A plastic hose elbow plugs sideways into a cold plate, and this clip stops the pressure from pushing it out: 110 N at the 15 bar proof test. The elbow's spigot is 9.4 mm across, with a groove 0.9 mm wide and 7.2 mm across at its root, and must still turn freely. The groove stands just inside a bay 12.6 mm wide with a round top, and the clip bears on the bay's wall round a 9.6 mm bore. It is dropped in by hand from the open side of the bay, square to the spigot; a floor then closes the bay 10.4 mm from the spigot's axis, or 10.7 in the other port. The clip sits in hot water and glycol. Two go into each plate, 40,000 a year.

A flat fork is the simplest thing that drops into a groove from one side. I blank it from 0.76 mm stainless 316 in one stroke, then tumble and passivate it; either face may go first. In the 0.9 mm groove it has 0.14 mm of play.

The slot is 7.5 mm wide round a 7.2 mm root, so the spigot turns freely. Even when it has dropped as far as it can, it covers about 10 mm2 of the spigot's shoulder, which makes 110 N about 11 MPa on the plastic. The tips reach 2.4 mm past the axis, so the clip bears on the shoulder both above and below it.

The fork doesn't snap on; the floor keeps it in. Its foot ends 10.05 mm from the axis, so it can drop by 0.35 mm, or 0.65 in the other port, and the tips still pass the axis. At 11.8 mm it is 0.4 mm clear of the bay on each side, and its corners are rounded by 0.9 mm.

CAD program (FreeCAD, mm):

```python
"""Elbow fork. Slides into the spigot's groove from inside the port's bay; the floor that then closes the bay keeps it from dropping out."""

import FreeCAD as App
import Part
from FreeCAD import Vector

FIN_H = 2.4
NOZZLE_T = 0.3
PORT_Z = 14.5
MAT_T = 1.4
MAT_H = FIN_H + MAT_T
POCKET_H = MAT_H + NOZZLE_T
SEAT_D = 7.2
FORK_W = 11.8
FORK_T = 0.76
FORK_TIP = 2.4
FORK_PLAY = 0.15
FORK_DROP = 0.35

SLOT_W = SEAT_D + 2 * FORK_PLAY
FORK_FOOT = PORT_Z - POCKET_H - FORK_DROP

sides = Part.makePolygon([
    Vector(-SLOT_W / 2, 0, 0),
    Vector(-SLOT_W / 2, FORK_TIP, 0),
    Vector(-FORK_W / 2, FORK_TIP, 0),
    Vector(-FORK_W / 2, -FORK_FOOT, 0),
    Vector(FORK_W / 2, -FORK_FOOT, 0),
    Vector(FORK_W / 2, FORK_TIP, 0),
    Vector(SLOT_W / 2, FORK_TIP, 0),
    Vector(SLOT_W / 2, 0, 0),
])
seat = Part.Arc(
    Vector(SLOT_W / 2, 0, 0),
    Vector(0, -SLOT_W / 2, 0),
    Vector(-SLOT_W / 2, 0, 0),
).toShape()
fork = Part.Face(Part.Wire(sides.Edges + [seat])).extrude(Vector(0, 0, FORK_T))

corners = [
    e for e in fork.Edges
    if abs(e.tangentAt(e.FirstParameter).z) > 0.99 and abs(e.CenterOfMass.y) > 1
]
result = fork.makeFillet(0.9, corners)
Part.show(result)
```
